- Holds two cable sheaths and one tendon end at the heel of a gloved hand.
- Datum, mm: x from the cuff toward the fingers, z toward the thumb, from a line 8 outside the hand's little-finger edge at x 0.
- Hand: 67 wide at x 0, 80 at x 15, 94 at x 30. Lining 1 thick beneath, leather above.
- Sheaths: ferrules 4 across, arriving along +x on the palm. Each pushes toward the fingers with 100 N, and with 118 N at the motor's current limit.
- Tendon end: 0.5 braid, 100 N in the same direction, 118 N at that limit; its length is set from outside the cuff with a small hand tool.
- Three 1.6 tubes lead on across the palm; at x 20 they lie at z 35.5, 41 and 52.
- A wrist band, x 0 to 31, can draw the part shut across the back.
- Room: 8 high on the palm, 3 elsewhere, 15 outside the cuff.
- Must open to go on. Worn for hours; 20 a year.

All three pulls add up: 300 N toward the fingers, and about 350 N at the motor's current limit. Stitches in cloth would creep, but the hand widens from 67 to 94 mm, so I make a collar that wedges on it. It is open across the back, where the band closes it; sewing holes only keep it in place.

The collar is 1.6 mm thick, up to 2.6 on the palm, where the boss bends it. It follows the hand, so I print it in PETG, with the hand's axis upright. Where the collar wraps the hand, up to x 20, each layer is then a whole C and carries the hoop tension along its length.

A boss 10 mm long holds both ferrules in 6 mm deep sockets, with the tubes leaving in front. Outside the cuff stands a 7 mm bollard. Three turns at a friction of 0.1 leave about 15 N, or 18 N at the current limit, for an M2 clamp screw in its top.

Layers stacked this way are weak where bollard and boss bend the part. A bridge 5 × 1.5 mm props the bollard's head on the boss, and a 13 mm rib props the boss on the collar.

CAD program (CadQuery, mm):

```python
"""Sheath anchor. A collar round the heel of the hand, between lining and leather; the wrist band draws it shut across the back.

Both sheaths and the flexor's dead end drive it toward the fingers, with 350 N at most. It wedges on the base of the thumb and the
edge of the hand, which are wider than it is; the stitches only keep it in the glove. It is printed with x upright, so that its layers run round the hand."""

import math
import cadquery as cq

FORE = (1, 0, 0)
DRILL_POINT = 118
LEAD_IN = 0.3
RUNNING_PLAY = 0.05
TENDON_D = 0.5  # UHMWPE braid, 450 N; the flexor is the tendon that ends here
FERRULE_D = 4
FERRULE_L = 6
TUBE_D = 1.6
CLOTH = 1
THUMB_X = 44
HEEL = (  # x, then the skin's outline (y, z) from the little finger's edge over palm, thumb and back
    (-15, ((6, 8), (17, 13), (24, 25), (26, 38), (26, 46), (25, 53), (22, 60), (17, 68), (9, 72), (1, 72), (-7, 67), (-12, 60), (-15, 50), (-15, 40), (-13, 26), (-6, 13))),
    (0, ((7, 8), (17, 13), (23, 25), (25, 38), (25, 47), (25, 55), (24, 63), (19, 70), (10, 75), (1, 74), (-7, 69), (-12, 61), (-15, 51), (-15, 40), (-12, 26), (-5, 13))),
    (15, ((6, 6), (16, 12), (21, 25), (22, 39), (23, 51), (26, 60), (27, 70), (23.5, 80), (13, 85.5), (1.5, 82), (-6.5, 74.5), (-13, 65), (-15, 54), (-16, 41), (-14, 26), (-7, 12))),
    (30, ((4, 4), (14, 10), (18, 25), (17, 41), (19, 56), (23, 68), (29, 79), (28, 91), (15, 98), (2, 92), (-6, 81), (-13, 70), (-16, 57), (-17, 42), (-15, 26), (-8, 10))),
    (THUMB_X, ((1, 3), (12, 9), (15, 24), (14, 42), (15, 60), (17, 76), (29, 85), (31, 101), (17, 109), (4, 99), (-3, 84), (-12, 73), (-16, 58), (-17, 42), (-15, 25), (-10, 9))),
)
COLLAR_BULGE = (  # the anchor's collar is so much thicker at each point of each row, where its boss bends it
    *[(0.2, 0.8, 1, 1, 1, 1, 0.7, 0.2) + (0,) * 8] * 3,
    (0.2, 0.8, 0.8, 0.2, 0.2) + (0,) * 11,
    (0,) * 16,
)
CORE_Y = 3
ANCHOR_AT = (6, 41, 0)
ANCHOR_L, ANCHOR_T, ANCHOR_BOSS, SOCKET_Z = 10, 1.6, (23.4, 6.9), 3.7
COLLAR = ((1.5, 2.9), (20, 2.9), (20, 6), (33, 32), (33, 68), (20, 78), (20, 92), (1.5, 92))  # x, z of its outline, seen from the palm
COLLAR_GAP, COLLAR_R = (16, 66), 5  # it is open between these heights on the back of the hand, where the wrist band closes it
STITCHES = [(x, z, bearing) for x in (5, 16) for z, bearing in ((25, 0), (62, 0), (65, 60), (65, 110), (65, 160), (20, -70), (20, -150))] + [(29, 34, 0), (29, 66, 0)]
BOLLARD_AT, BOLLARD_D, BOLLARD_H, BOLLARD_LIP = (-6, -4.3), 7, ANCHOR_BOSS[1], 0.8  # outside the cuff; the flexor's length is set here
BOLLARD_TAB = (9.6, 2.8)
BRACE_W, BRIDGE_T, RIB_L = 5, 1.5, 13  # a bridge props the bollard's head on the boss, and a rib props the boss on the collar
SOCKET_Y = {"Index": 2.7, "Middle": 8.3, "Anchor": BOLLARD_AT[1] - (BOLLARD_D + TENDON_D) / 2}  # two sheaths and the flexor's dead end
INSERT_D, INSERT_L, SEW_HOLE = 3, 4, 1.6


def block(x, y, z):
    return cq.Workplane().box(x[1] - x[0], y[1] - y[0], z[1] - z[0], centered=False).translate((x[0], y[0], z[0]))


def point_length(d):
    return d / 2 / math.tan(math.radians(DRILL_POINT / 2))


def stand_off(rows, k, i, out):
    """Point i of row k, standing off the skin by out."""
    x, points = rows[k]
    (x0, before), (x1, after) = rows[max(k - 1, 0)], rows[min(k + 1, len(rows) - 1)]
    tangent = cq.Vector(0, *points[(i + 1) % len(points)]) - cq.Vector(0, *points[i - 1])
    normal = tangent.cross(cq.Vector(FORE)).normalized()
    slope = (cq.Vector(0, *after[i]) - cq.Vector(0, *before[i])).dot(normal) / (x1 - x0)
    return cq.Vector(x, *points[i]) + normal * (out * math.hypot(1, slope))


def outline(rows, k, out):
    ring = [stand_off(rows, k, i, out) for i in range(len(rows[k][1]))]
    return cq.Wire.assembleEdges([cq.Edge.makeSpline(ring, periodic=True, parameters=list(range(len(ring) + 1)))])


def last(rows, out=0):
    """The hand's shape with so much cloth on it."""
    return cq.Solid.makeLoft([outline(rows, k, out) for k in range(len(rows))])


def swollen(rows, lifts):
    return tuple((rows[k][0], tuple(stand_off(rows, k, i, lift).toTuple()[1:] for i, lift in enumerate(row))) for k, row in enumerate(lifts))


WHOLE = (-200, 200)
BULGED = swollen(HEEL, COLLAR_BULGE)


def spot(body, x, z, bearing):
    """The plane that touches a last where a ray leaves it, its x axis toward the fingers."""
    core = cq.Vector(x, CORE_Y, z)
    ray = cq.Vector(0, math.cos(math.radians(bearing)), math.sin(math.radians(bearing)))
    inside = cq.Edge.makeLine(core, core + ray * WHOLE[1]).intersect(body)
    point = max((vertex.Center() for vertex in inside.Vertices()), key=ray.dot)
    skin = min(body.Faces(), key=cq.Vertex.makeVertex(*point.toTuple()).distance)
    normal = skin.normalAt(point).normalized()
    return cq.Plane(point, cq.Vector(FORE) - normal * normal.x, normal)


LINING = last(HEEL, CLOTH)
ANCHOR = cq.Location(spot(LINING, *ANCHOR_AT)) * cq.Location((-ANCHOR_L / 2, 0, 0))

r, (width, height) = BOLLARD_D / 2, ANCHOR_BOSS

plan = (
    cq.Workplane("XZ")
    .polyline(COLLAR)
    .close()
    .extrude(WHOLE[1], both=True)
    .edges("|Y")
    .sort(lambda edge: edge.Center().z)[2:-2]
    .fillet(COLLAR_R)
)
collar = cq.Workplane(obj=last(BULGED, CLOTH + ANCHOR_T)).intersect(plan)

# The boss and all that stands by it are drawn in the frame of ANCHOR
boss = cq.Workplane("YZ").rect(width, 2 * height).extrude(ANCHOR_L).edges("|X").fillet(height - SOCKET_Z)
tab = (
    cq.Workplane("XY")
    .center(BOLLARD_AT[0] / 2, BOLLARD_AT[1])
    .slot2D(-BOLLARD_AT[0] + BOLLARD_TAB[0], BOLLARD_TAB[0])
    .extrude(BOLLARD_TAB[1])
)
bollard = (
    cq.Workplane("XZ", origin=(*BOLLARD_AT, 0))
    .polyline([(0, ANCHOR_T), (r, ANCHOR_T), (r, BOLLARD_H - 2 * BOLLARD_LIP), (r + BOLLARD_LIP, BOLLARD_H - BOLLARD_LIP), (r + BOLLARD_LIP, BOLLARD_H), (0, BOLLARD_H)])
    .close()
    .revolve(360, (0, 0, 0), (0, 1, 0))
)
brace = cq.Workplane("XZ", origin=(0, BOLLARD_AT[1], 0))
bridge = (
    brace.center(BOLLARD_AT[0] / 2, height - BRIDGE_T / 2)
    .rect(-BOLLARD_AT[0], BRIDGE_T)
    .extrude(BRACE_W / 2, both=True)
)
rib = (
    brace.polyline([(ANCHOR_L, 0), (ANCHOR_L + RIB_L, 0), (ANCHOR_L, height)])
    .close()
    .extrude(BRACE_W / 2, both=True)
)
fittings = boss.union(tab).union(bollard).union(bridge).union(rib)

bores = (
    cq.Workplane("YZ")
    .pushPoints([(y, SOCKET_Z) for y in SOCKET_Y.values()])
    .circle(TUBE_D / 2)
    .extrude(ANCHOR_L)
)
socket_d = FERRULE_D + RUNNING_PLAY
for name in ("Index", "Middle"):
    bores = bores.union(
        cq.Workplane("XY", origin=(0, SOCKET_Y[name], SOCKET_Z))
        .polyline([(0, 0), (0, socket_d / 2 + LEAD_IN), (LEAD_IN, socket_d / 2), (FERRULE_L, socket_d / 2), (FERRULE_L + point_length(socket_d), 0)])
        .close()
        .revolve(360, (0, 0, 0), (1, 0, 0))
    )
insert_bore = cq.Workplane("XY", origin=(*BOLLARD_AT, BOLLARD_H)).circle(INSERT_D / 2).extrude(-(INSERT_L + 1))

anchor = collar.union(fittings.val().moved(ANCHOR)).cut(cq.Workplane(obj=LINING))
for stitch in STITCHES:
    anchor = anchor.cut(cq.Workplane(spot(LINING, *stitch)).circle(SEW_HOLE / 2).extrude(1.5 * ANCHOR_T, both=True))
anchor = (
    anchor.cut(bores.val().moved(ANCHOR))
    .cut(insert_bore.val().moved(ANCHOR))
    .cut(block(WHOLE, (WHOLE[0], CORE_Y), COLLAR_GAP))
    .cut(block((COLLAR[1][0], WHOLE[1]), (WHOLE[0], CORE_Y), WHOLE))
)

result = anchor
```
